Cables climb through the middle of a robot's turning base, and this part keeps them apart from the grease around them. It stands still while the turret turns round it, up to 110° a second.

Heights are from its seat on the base casting. The base has an 80 mm bore, 9 mm deep, with an O-ring recess round its mouth, and four M6 threads on a 108 mm circle. A reducer with a 138 mm bore surrounds the foot; higher up, gears with an 84 mm bore turn round it. A lip seal for an 80 mm shaft, fixed in the turret, runs on it between 181 and 191 mm. A plastic liner with a 60 mm bore is pressed in from above: 70.1 mm outside, stepping to 66.6 mm at a shoulder 95 mm up. No load but the cables' rubbing. 4,000 a year.

The seal decides most of this. Its track must be round, hard and true to the pilot, so the tube is turned in one piece from C45 hollow bar, with no flange welded on. C45 also takes induction hardening; the track is hardened and then ground.

The outside is 80 mm, as the seal asks, which leaves 2 mm to the turning gears. It ends at 202 mm, 11 mm past the seal, with a 2 mm chamfer that leads the lip on. At the foot, an 8 mm pilot, 0.04 mm under size, centres it. The flange is 130 × 8 mm: it covers the O-ring, carries four 6.6 mm screw holes and clears the reducer by 4 mm all round.

Inside, the bore is 70 mm down to 95 mm and 67 mm below. The liner grips in the upper part by 0.1 mm and rests on the step, so it can't slide down.

CAD program (FreeCAD, mm):

```python
"""Cable tube."""

import math
import FreeCAD as App
import Part
from FreeCAD import Vector


def polar(r, angle, x=0, y=0):
    return (x + r * math.cos(math.radians(angle)), y + r * math.sin(math.radians(angle)))


def circle_of(count, d, start=None):
    return [polar(d / 2, (180 / count if start is None else start) + 360 * k / count) for k in range(count)]


CLEARANCE = {6: 6.6}
LEAD_IN, BREAK = 1, 0.5
SLIP = 0.04
TUBE_D, TUBE_BORE, TUBE_LONG, TUBE_FLANGE, TUBE_PILOT = 80, 70, 202, (130, 8), 8
TUBE_SCREWS = circle_of(4, 108)

LINER_STEP = (TUBE_BORE / 2 - 1.5, TUBE_LONG / 2 - 6)  # the liner rests here: radius and height
PILOT_R = (TUBE_D - SLIP) / 2
FLANGE_R = TUBE_FLANGE[0] / 2
RIM = 2  # chamfers at the top of the tube

# Radius and height of each corner
CABLE_TUBE = [
    (LINER_STEP[0], -TUBE_PILOT + LEAD_IN),
    (LINER_STEP[0] + LEAD_IN, -TUBE_PILOT),
    (PILOT_R - LEAD_IN, -TUBE_PILOT),
    (PILOT_R, -TUBE_PILOT + LEAD_IN),
    (PILOT_R, 0),
    (FLANGE_R - BREAK, 0),
    (FLANGE_R, BREAK),
    (FLANGE_R, TUBE_FLANGE[1] - BREAK),
    (FLANGE_R - BREAK, TUBE_FLANGE[1]),
    (TUBE_D / 2, TUBE_FLANGE[1]),
    (TUBE_D / 2, TUBE_LONG - RIM),
    (TUBE_D / 2 - RIM, TUBE_LONG),
    (TUBE_BORE / 2 + RIM, TUBE_LONG),
    (TUBE_BORE / 2, TUBE_LONG - RIM),
    (TUBE_BORE / 2, LINER_STEP[1]),
    LINER_STEP,
]

profile = Part.makePolygon([Vector(r, 0, z) for r, z in CABLE_TUBE + CABLE_TUBE[:1]])
tube = Part.Face(profile).revolve(Vector(0, 0, 0), Vector(0, 0, 1), 360)

holes = [Part.makeCylinder(CLEARANCE[6] / 2, TUBE_FLANGE[1] + 2, Vector(x, y, -1)) for x, y in TUBE_SCREWS]
tube = tube.cut(holes)

result = tube
Part.show(result)
```
